This wall closes the fourth side of a small satellite's 100 mm sheet tube. From the centre of its outer face, u runs along the rails and v across. The neighbouring rails, 1.2 mm thick and level outside with this wall, reach in to v = ±40.2; their inner bends start at ±47.6. They have 2.1 mm rivet holes at v = 44, u = ±12.5 and ±37.5, and at v = −44, u = ±10 and ±30. End-plate tabs fill v = ±31 to ±40 for 5.2 mm at both ends, and M3 nuts wait at −37.5/−21, −37.5/26 and 43.4/0. A camera at 6.2/−28.6, 12 mm inside, looks out at 45 degrees toward +v and needs 54 degrees that way, 42 along u. A 5.1 mm pin enters at −38.4/−9, a charging plug of 8.5 x 10.6 mm at −35.2/15. An M2 stud stands at 30/33. Behind the rails, at the −u end, a 4 mm plunger at v = 45.75 reaches in to u = −41.75, and the lever of the deployment switch, near v = −46, to u = −39. Launch puts 230 N in its plane; we build three yearly.

The wall must lie level with the rails outside and still fasten behind them, so both long edges step inward. I laser it from 1.2 mm 5052-H32 and make each step with two shallow 15 degree bends. The drop is 1.25 mm: the rail's thickness and 0.05 mm of gap. The step is complete just before the rail's edge at 40.2 mm, and the lap stops at 47.4 mm, short of the rail's inner bend.

If a single row of four 2 mm rivets took all 230 N, the shear would be 230/(4 x 3.14) = 18 MPa, so four a side are plenty.

The camera port follows the spreading view: 18 mm wide near the lens and 36 mm at the far end, 42 mm on. The pin gets a 6.2 mm hole, the plug a 9.5 x 11.6 mm one. At both ends the sheet is cut back by at least 5.5 mm from v = ±30.7 outward, 0.3 mm clear of the tabs' sides and ends. With notches of 5.2 mm, just the tabs' length, a tab bent slightly long would hold the end plate off. The tube's other three walls take tabs of the same plates, so I ask their designer for notches of 5.5 mm too. The screw holes are countersunk for M3 heads.

The model, in CadQuery:

```python
"""Port wall. The fourth wall closes the tube: a joggled lap is riveted under each of its rails

The origin is the middle of the tube: the wall's outer face lies at z = -50 and looks toward -z. The brief's u is +x and its v is -y; sketches on the wall are drawn in (u, v).
"""

from math import radians, sqrt, tan
import cadquery as cq

SIDE = 100
RAIL = 8.5
HALF = SIDE / 2
WALL, WALL_R = 1.2, 1.2
ARM = 6.3
WINDOW_END, WINDOW_R, HUB_BLEND = 41.2, 5, 3
BUMP_TIP, BUMP_R, BUMP_BLEND = 37, 12, 10
CORNER_AT, CORNER_HOLE = 37.5, 6.3
MID_SCREW_AT = 43.4
SINK_HOLE = 3.9
SINK = 5.5
JOGGLE_AT, JOGGLE_ANGLE = 35.2, 15
LAP_GAP, LAP_EDGE, LAP_TRIM = 0.05, 47.4, 41
LAPS = {1: (41.5, 25), -1: (35, 20)}  # near and far lap: its end and the pitch of its rivets; the far one clears the deployment switch
SEAM_AT = 44
RIVET_HOLE = 2.1
SEAM_HOLES = [((k - 1.5) * pitch, side * SEAM_AT) for side, (end, pitch) in LAPS.items() for k in range(4)]
PORT_SCREWS = [-21, 26]
STUD_AT = (30, 33)  # a stud on the port wall, beside the rail
PORT_WINDOW = (-13.5, 17.5, 30.3)  # its end, inner and outer edge
CAMERA_PORT = [(-30, 18), (12, 36)]  # place and width of its two ends: it clears a field of 54 x 42 degrees
PORT_CORNERS = [(way * CORNER_AT, -36.5) for way in (-1, 1)]  # corner holes, 1 mm further from the rail than the others to spare the lap
JACK_PORT, CARD_PORT = (-35.6, 1.7, 8.5), (-23.8, 17.6, 8, 17)  # plain openings: nothing plugs in through them
USB_PORT = (-35.2, 15, 9.5, 11.6)  # takes the largest grip of a USB Micro-B plug, 8.5 x 10.6
PLATE = 1.5
TAB_FROM, TAB_PLAY = 31, 0.3
TAB_DEEP = 5.2  # long enough to lie across the die
SAFETY_X = -38.4
SAFETY_Y = 9
SAFETY_PORT = 6.2
BOARD = 1.6
SPACER = 3
STANDOFF = 10
CORE_LONG = 77
DECK_X = PLATE - HALF
WATCHDOG_X = DECK_X + SPACER
PLUS_X = WATCHDOG_X + BOARD + STANDOFF + BOARD  # inner face of the positive board
MINUS_X = PLUS_X + CORE_LONG  # inner face of the negative board
CORE_X = (PLUS_X + MINUS_X) / 2
PORT_PLANE = cq.Plane(origin=(0, 0, -HALF), xDir=(1, 0, 0), normal=(0, 0, -1))
FRAME_SCREWS = [*[(-CORNER_AT, b) for b in PORT_SCREWS], (MID_SCREW_AT, 0)]
CORNERS = [(1, 1), (-1, 1), (-1, -1), (1, -1)]


def rounded_port(x, y, width, height, radius):
    """A rectangular opening with round corners."""
    return cq.Sketch().rect(width, height).vertices().fillet(radius).reset().moved(cq.Location((x, y, 0)))


def port_openings():
    """The camera's port takes the place of the hub and of the far window, and smaller openings, one of them for the charging plug, that of the window at the -u end"""
    (end, inner, outer), arm = PORT_WINDOW, ARM / sqrt(2)
    (near, narrow), (far, wide) = CAMERA_PORT
    camera = cq.Wire.makePolygon(
        [
            cq.Vector(CORE_X - narrow / 2, near),
            cq.Vector(CORE_X + narrow / 2, near),
            cq.Vector(CORE_X + wide / 2, far),
            cq.Vector(CORE_X - wide / 2, far),
        ],
        close=True,
    )
    camera = camera.fillet2D(HUB_BLEND, camera.Vertices())
    rim = camera.offset2D(ARM)[0]

    # the end window lies between two arms; its bump carries a screw
    corner = WINDOW_END - arm
    end_window = (
        cq.Sketch()
        .polygon([(arm, 0), (WINDOW_END, -corner), (WINDOW_END, corner), (arm, 0)])
        .vertices(">X")
        .fillet(WINDOW_R)
        .reset()
        .push([(BUMP_TIP + BUMP_R, 0)])
        .circle(BUMP_R, mode="s")
        .reset()
        .vertices(cq.selectors.BoxSelector((WINDOW_END - 0.1, -BUMP_R, -1), (WINDOW_END + 0.1, BUMP_R, 1)))
        .fillet(BUMP_BLEND)
        .reset()
        .face(rim, mode="s")
        .reset()
        .vertices(cq.selectors.BoxSelector((0, -HALF, -1), (25, HALF, 1)))
        .fillet(2)
        .reset()
    )
    window = (
        cq.Sketch()
        .polygon([(end, inner), (inner - arm, inner), (outer - arm, outer), (end, outer), (end, inner)])
        .vertices()
        .fillet(HUB_BLEND)
        .reset()
    )
    return [
        cq.Sketch().face(camera),
        end_window,
        window,
        rounded_port(*USB_PORT, 1),
        rounded_port(*CARD_PORT, 2.5),
    ]


def bent_sheet():
    """Sheet across the cube with a joggled lap along both edges."""
    rise = WALL + LAP_GAP
    run = rise / tan(radians(JOGGLE_ANGLE))
    shift = WALL / 2 * tan(radians(JOGGLE_ANGLE / 2))
    outside, inside = -HALF, WALL - HALF
    lap = [
        (JOGGLE_AT + shift, outside),
        (JOGGLE_AT + run + shift, outside + rise),
        (LAP_EDGE, outside + rise),
        (LAP_EDGE, inside + rise),
        (JOGGLE_AT + run - shift, inside + rise),
        (JOGGLE_AT - shift, inside),
    ]

    def outer_bend(edge):
        at = edge.Center()
        return abs(at.y) < LAP_EDGE - 1 and min(abs(at.z - outside), abs(at.z - inside - rise)) < 0.01

    def inner_bend(edge):
        at = edge.Center()
        return abs(at.y) < LAP_EDGE - 1 and min(abs(at.z - inside), abs(at.z - outside - rise)) < 0.01

    return (
        cq.Workplane("YZ")
        .polyline([*lap, *[(-y, z) for y, z in lap[::-1]]])
        .close()
        .extrude(HALF, both=True)
        .edges("|X")
        .filter(outer_bend)
        .fillet(WALL_R + WALL)
        .edges("|X")
        .filter(inner_bend)
        .fillet(WALL_R)
    )


wall = (
    bent_sheet()
    .copyWorkplane(cq.Workplane(PORT_PLANE))
    .placeSketch(*port_openings())
    .cutBlind(-3 * WALL)
    .pushPoints([(SAFETY_X, -SAFETY_Y)])
    .hole(SAFETY_PORT)
    .pushPoints([JACK_PORT[:2]])
    .hole(JACK_PORT[2])
    .pushPoints(FRAME_SCREWS)
    .cskHole(SINK_HOLE, SINK, 90)
    .pushPoints([*SEAM_HOLES, STUD_AT])
    .hole(RIVET_HOLE)
    .pushPoints(PORT_CORNERS)
    .hole(CORNER_HOLE)
)

# Both ends of the wall step down for the end plates' tabs and for the feet.
notch = TAB_FROM - TAB_PLAY
wall = (
    wall.pushPoints([(a * HALF, b * (notch + HALF) / 2) for a, b in CORNERS])
    .rect(2 * (TAB_DEEP + TAB_PLAY), HALF - notch)
    .cutBlind(-3 * WALL)
)

# The laps of the port wall stop short of tabs and feet.
for side, (end, pitch) in LAPS.items():
    wall = (
        wall.pushPoints([(a * HALF, side * (LAP_TRIM + RAIL / 2)) for a in (-1, 1)])
        .rect(2 * (HALF - end), RAIL)
        .cutBlind(-3 * WALL)
    )

result = wall
```
